In a hollow robot joint this shaft carries the motor's magnet ring and drives the gear's input at up to 2,400 rpm and about 2.2 N m. Heights are from the free end of the gear's input stub, which is 42 mm across, reaches down to -9.6 mm and has a 4 mm keyway at 225°: the magnet ring (bore 51 mm) lies from -1 to 16 mm, a 25 x 37 x 7 mm ball bearing from 22 to 29, a brake hub from 33 to 53 (bore 23 mm with flats 22 mm apart, facing 0° and 180°) and an encoder ring of 23 mm bore from 53 to 57.5. A wiring tube 18 mm across turns slowly inside the shaft, the motor's coils leave 65 mm outside it, and 240 shafts are needed a year.

Magnets, bearing and encoder must run true to each other, so all outer seats are turned in one chucking. C45 steel suits the bearing's journal and the thin tail.

The front is a 42 mm socket, 9 mm deep, that slips over the gear's stub. A 4 mm pin in the keyway takes the torque, only 2.2 / 0.021 = 105 N, and two M4 set screws stop the shaft from sliding. A 55 mm collar gives them thread and is also the stop for the magnet ring. That ring is glued on a 50.96 mm seat.

A 5 mm web steps down to the 25 mm journal and the 22.96 mm tail. The bore is 20 mm, which clears the wiring tube by 1 mm all round. Two flats, 21.8 mm apart, drive the brake with 0.2 mm of play and give the encoder's set screw a seat. They leave 0.9 mm of wall, where 2.2 N m causes a shear of under 4 MPa.

CAD program (build123d, mm):

```python
"""Large rotor shaft. The free end of the gear's input stub, from which the brief counts heights, lies at z = 46."""

from dataclasses import dataclass
from math import hypot, radians, tan
from types import SimpleNamespace as Sizes
from build123d import *

PITCH = {2.5: 0.45, 3: 0.5, 4: 0.7, 5: 0.8, 6: 1, 8: 1.25, 12: 1.75}  # ISO coarse threads
SLIP = 0.04
LEAD = 0.5  # lead-in chamfer
LARGE = Sizes(
    name="Large", d=116, wall=4, axis=64, reach=76, top=153, blend=4,  # barrel; place and length of the branch
    seam=114, slant=14, taper=1.5, corner=13, crown=3, cap_m=3, lug_r=52,  # cap on its slanted seam
    hub_d=100, hub_t=13, band=14, band_d=118, band_bore=110.5, radial_m=5, radial_l=16, radial_z=7.2, screws=8,  # output hub in the next link's collar
    key=(4, 8), key_out=2.5,  # the pin that clocks a hub in its collar, and the rotor shaft on the reducer
    gear_d=110, gear_t=9, seat=14, gear_pcd=102, gear_m=4, gear_l=20, body_d=90, body_end=36,  # strain wave unit 25
    out_d=76, out_pcd=57, out_m=5, out_l=16, out_sunk=5.2, recess_d=40, dowel=4, spline_d=64, input_d=42, input_bore=29, input_end=46, grub=(4, 6),
    flange_t=4, pilot_d=95, ledge=10, case_d=92, rear=68, rear_t=11,  # motor case
    stator_d=85, stack_z=47, stack=13, coil=5.5, rim=2.2, gap_d=63, rotor_bore=51,  # frameless motor 85 x 13
    bearing=(25, 37, 7), bearing_name="6805", wave=(31, 36.6, 0.4), tail_d=23, shaft_bore=20,
    tube_d=18, tube_bore=14, tube_bearing=(17, 26, 5),
    brake_d=88, brake_t=18, brake_pcd=74, brake_m=4, brake_l=20, ring_d=40,
    board_d=90, post_r=39, plug_r=36, lead_slot=6, plug_way=(25, 30, 4.5),  # from the axis, width and corner; the motor's plug is 25 x 11
)
SMALL = Sizes(
    name="Small", d=76, wall=3.5, axis=48, reach=58, top=114, blend=4,
    seam=79, slant=22, taper=1.3, corner=9, crown=2, cap_m=2.5, lug_r=32.8,
    hub_d=64, hub_t=10, band=12, band_d=77, band_bore=71.5, radial_m=4, radial_l=10, radial_z=6.2, screws=6,
    key=(3, 6), key_out=1.5,
    gear_d=70, gear_t=7, seat=11, gear_pcd=64, gear_m=3, gear_l=16, body_d=54, body_end=27,  # strain wave unit 14
    out_d=45, out_pcd=34, out_m=3, out_l=10, out_sunk=4.6, recess_d=23, dowel=3, spline_d=36, input_d=20, input_bore=14, input_end=35, grub=(3, 5),
    flange_t=3, pilot_d=58, ledge=8, case_d=56, rear=55.5, rear_t=7.5,
    stator_d=50, stack_z=36, stack=14, coil=4, rim=1.6, gap_d=35, rotor_bore=26,  # frameless motor 50 x 14
    bearing=(17, 26, 5), bearing_name="6803", wave=(21.4, 25.6, 0.3), tail_d=16, shaft_bore=13.2,
    tube_d=12.5, tube_bore=9, tube_bearing=(12, 18, 4),
    brake_d=56, brake_t=13, brake_pcd=44, brake_m=3, brake_l=16, ring_d=26,
    board_d=56, post_r=23.5, plug_r=23, lead_slot=4, plug_way=(17.5, 14, 2.5),  # its plug is 12 x 2
)
JOINT_GAP = 0.5  # between a housing and the link that it turns
OUTPUT_FACE = -1  # the reducer's output stands this far out of the housing
WAVE_HIGH = 1.4  # working height of the wave washer behind the rotor's bearing
BOARD_T = 1.6
PLATE_LIP = 1
POST_L = 10
READER = (6, 7, 3)
RING_T = 4.5
TAIL_FLAT = 0.5
FLAT_PLAY = 0.2  # across the flats, in the brake's hub
RELEASE_BUTTON = (13, 1.2)
for j in (LARGE, SMALL):  # heights that follow from the stack
    j.r = j.d / 2
    j.ledge_z = j.seat + j.flange_t
    j.brake_z = j.rear + j.rear_t
    j.spigot_z = j.rear + j.bearing[2] + WAVE_HIGH  # end of the brake's pilot
    j.board_z = j.brake_z + j.brake_t + POST_L
    j.plate_z = j.board_z + BOARD_T + POST_L
    j.plate_t = j.tube_bearing[2] + PLATE_LIP
    j.tube_end = j.plate_z + j.tube_bearing[2] + 0.5
    j.absolute_z = j.board_z + BOARD_T + READER[2] + 0.5
    j.commutation_z = j.board_z - READER[2] - 0.5 - RING_T
    j.hub_back = OUTPUT_FACE - j.hub_t
    j.socket = j.hub_t - OUTPUT_FACE - JOINT_GAP  # depth of a collar's bore
    j.dowel_seat = 2 * j.dowel
    j.flats = j.tail_d - 2 * TAIL_FLAT - FLAT_PLAY
    j.lead_r = (j.stator_d + j.gap_d) / 4
    j.button_z = j.top - j.crown / 2 - RELEASE_BUTTON[1]  # seat of the release button
LARGE.rating, SMALL.rating = {"rated": 98, "peak": 157, "speed": 144}, {"rated": 14, "peak": 28, "speed": 180}


def spin(angle):
    return Rot(0, 0, angle)


def radial(count, radius, z, start=0):
    return [spin(start + 360 * k / count) * Pos(radius, 0, z) * Rot(0, 90, 0) for k in range(count)]


def chamfered(points):
    """The corners of an outline; a third number breaks that corner by so much."""
    out = []
    for before, (x, y, *size), after in zip(points[-1:] + points[:-1], points, points[1:] + points[:1]):
        for other in (before, after) if size else ():
            run = hypot(other[0] - x, other[1] - y)
            out.append((x + (other[0] - x) * size[0] / run, y + (other[1] - y) * size[0] / run))
        if not size:
            out.append((x, y))
    return out


def section(points, plane=Plane.XZ):
    with BuildSketch(plane) as sketch:
        Polygon(*chamfered(points), align=None)
    return sketch.sketch


@dataclass
class Holes:
    """Equal holes; each place lies on the face, with z pointing out of it."""
    places: list
    d: float
    depth: float
    kind: str = "drill"  # drill, tap or ream
    blind: bool = False
    bore: tuple = ()  # counterbore: diameter and depth
    sink: float = 0  # countersink: diameter at the face
    low: float = 0  # how far under the face the screw bears
    above: float = 0  # metal that stands over the face
    pitch: float = 0
    point: float = 140  # angle of the drill

    @property
    def pilot(self):
        return {"drill": self.d, "tap": round(round((self.d - self.pitch) * 20) / 20, 2), "ream": round(self.d - 0.2, 2)}[self.kind]

    @property
    def pilot_depth(self):
        return self.depth + self.blind * {"drill": 0, "tap": 2 * self.pitch, "ream": 0.5}[self.kind]

    def seats(self):
        return [at * Pos(0, 0, -self.low) for at in self.places]

    def threads(self):
        return [{"male": False, "d": self.d, "pitch": self.pitch, "from": list(at.position), "to": list((at * Pos(0, 0, -self.depth)).position)}
                for at in self.places]


def tapped(m, depth, places, blind=True, pitch=0, **more):
    return Holes(places, m, depth, "tap", blind, pitch=pitch or PITCH[m], **more)


def reamed(d, depth, places, blind=True):
    return Holes(places, d, depth, "ream", blind)


def drill(*sets):
    """Cuts the holes in the part that is being built."""
    for holes in sets:
        r, pilot, start = holes.d / 2, holes.pilot / 2, holes.above + 0.3
        if holes.bore:
            mouth = [(holes.bore[0] / 2, start), (holes.bore[0] / 2, -holes.bore[1]), (r, -holes.bore[1])]
        else:
            mouth = [(holes.sink / 2 + start, start), (r, r - holes.sink / 2)] if holes.sink else [(r, start)]
        if holes.blind:
            end = [(r, -holes.depth), *([(pilot, -holes.depth), (pilot, -holes.pilot_depth)] if holes.kind != "drill" else []),
                   (0, -holes.pilot_depth - pilot / tan(radians(holes.point / 2)))]
        else:
            end = [(r, -holes.depth - 0.3), (0, -holes.depth - 0.3)]
        cutter = Solid.revolve(Face(Wire.make_polygon([(x, 0, z) for x, z in [(0, start), *mouth, *end]])), 360, Axis.Z)
        add([at * cutter for at in holes.places], mode=Mode.SUBTRACT)


def rotor_shaft_profile(j):
    front, magnets, end = j.body_end + 1, j.stack_z - 2, j.commutation_z + RING_T
    socket, seat, journal, tail = j.input_d / 2, (j.rotor_bore - SLIP) / 2, j.bearing[0] / 2 + 0.005, (j.tail_d - SLIP) / 2
    web = j.stack_z + j.stack + 3
    return [(socket, front, LEAD), (seat + 2, front, LEAD), (seat + 2, magnets), (seat, magnets), (seat, web, LEAD), (journal + 1.3, web),
            (journal + 1.3, j.rear), (journal, j.rear), (journal, j.brake_z, 0.2), (tail, j.brake_z), (tail, end, 0.3), (j.shaft_bore / 2, end, 0.3),
            (j.shaft_bore / 2, web - 5), (socket - 2, web - 5), (socket - 2, j.input_end), (socket, j.input_end)]


DRIVE_PIN_ANGLE = 225


def rotor_shaft_holes(j):
    """For two set screws that lock the shaft on the reducer's input, and for the pin that drives it by its keyway."""
    r, z = (j.rotor_bore - SLIP) / 2 + 2, (j.body_end + j.stack_z - 1) / 2
    wall = r - j.input_d / 2 + 0.5
    return tapped(j.grub[0], wall, radial(4, r, z)[:2], blind=False), reamed(j.key[0], wall, radial(1, r, z, DRIVE_PIN_ANGLE), blind=False)


j = LARGE

with BuildPart() as piece:
    revolve(section(rotor_shaft_profile(j)), Axis.Z)
    with Locations([spin(a) * Pos(j.flats / 2, 0, j.brake_z) for a in (0, 180)]):
        Box(2, j.tail_d, j.board_z, align=(Align.MIN, Align.CENTER, Align.MIN), mode=Mode.SUBTRACT)
    drill(*rotor_shaft_holes(j))

result = piece.part
```
